Visitors see a glossy black face round a robot's touch screen; this plate is that face, 100 a year, wiped daily. It lies in a recess of the head's rim, 279.6 x 240.6 mm with rounded sides, whose floor is 2 mm behind the front of the screen's glass. From the recess's centre, as a visitor sees it, the glass of 217 x 136 mm sits 3 mm low, a 7 mm camera lens comes through 100 mm up on the centre line, and four microphones listen at the same height, 33, 47, 61 and 75 mm to the right.

Black cast colour beats paint on a surface that is wiped every day, and acrylic comes with the gloss already on it. A laser cuts it and leaves a clean edge, so no tool is needed. That edge holds stress, though, and alcohol would craze it: the cut plates are annealed for two hours at 80 °C and cooled slowly, and the face is wiped with mild soapy water, never with alcohol.

Sheet of 2 mm brings the face level with the screen's glass, with no ledge for fingers or dirt, if it is true to size. Cast sheet sold as 2 mm may be 0.6 mm thicker or thinner, so it is measured before it is cut, and only what lies within 0.2 mm of 2 mm is used. The outline is 279 x 240 mm, 0.3 mm inside the recess all round. The window is 218 x 137 mm: half a millimetre on each side keeps the plate from pressing on the glass.

The narrowest border, at the window's lower corners, is about 24 mm wide, enough for a thin adhesive tape to hold the plate flat. The camera gets a hole of 7.5 mm, since its lens stands in it. The microphones get 2 mm holes, open to sound but hardly visible on black.

The part in build123d (millimetres):

```python
"""Face plate, drawn as seen from behind: from the recess's centre, level with the front of the glass, x runs to a visitor's left, y up and z to the back."""

import math
from build123d import *

SEAM = 1  # what the window has over the glass in width and height, half of it on each side
TOOL_RUN = 10  # only for half sections, which this plate doesn't use
FACE, FACE_T = (0, 139.5, 120, 120, 3.8, 0), 2
SCREEN, SCREEN_Y = (217, 136), -3
MODULE_Y = 100
CAMERA_X = 0
MIC_X = -54
MIC_PITCH = 14
LENS_D = 7
UP = (0, 0, 1)


def oval(row, turn, draft, side):
    """A point of a section. Past its parting plane a half section runs on straight."""
    _, half, front, back, fullness, shift = row
    c, s = math.cos(turn), math.sin(turn)
    if side * s < 0:
        y = s * (back if side > 0 else front)
        return Vector(math.copysign(half + draft * abs(y), c), y + shift)
    r = (abs(c) ** fullness + abs(s) ** fullness) ** (-1 / fullness)
    y = (back if s > 0 else front) * r * s
    return Vector((half - draft * abs(y)) * r * c, y + shift)


def section(row, inset=0, side=0, draft=0, z=0, rake=0):
    """One section as a face; side 1 or -1 gives its back or its front half."""
    if side:
        past = math.asin(TOOL_RUN / row[3 if side > 0 else 2])
        turns = [(side < 0) * math.pi - past + k * (math.pi + 2 * past) / 28 for k in range(29)]
    else:
        turns = [k * math.pi / 20 for k in range(40)]
    points = []
    for turn in turns:
        way = (oval(row, turn + 1e-4, draft, side) - oval(row, turn - 1e-4, draft, side)).normalized()
        point = oval(row, turn, draft, side) + Vector(-way.Y, way.X) * inset
        y = row[5] - side * TOOL_RUN if side and turn in (turns[0], turns[-1]) else point.Y
        points.append(Vector(point.X, y, z + rake * y))
    curve = Edge.make_spline(points, periodic=not side, parameters=list(range(len(points) + (not side))))
    return Face(Wire([curve, Edge.make_line(points[-1], points[0])] if side else [curve]))


MIC_PORTS = [(MIC_X + (k - 1.5) * MIC_PITCH, MODULE_Y) for k in range(4)]

with BuildPart() as plate:
    with BuildSketch():
        add(section(FACE))
        with Locations((0, SCREEN_Y)):
            Rectangle(SCREEN[0] + SEAM, SCREEN[1] + SEAM, mode=Mode.SUBTRACT)
        with Locations((CAMERA_X, MODULE_Y)):
            Circle(LENS_D / 2 + 0.25, mode=Mode.SUBTRACT)
        with Locations(*MIC_PORTS):
            Circle(1, mode=Mode.SUBTRACT)
    extrude(amount=FACE_T, dir=UP)

result = plate.part
```
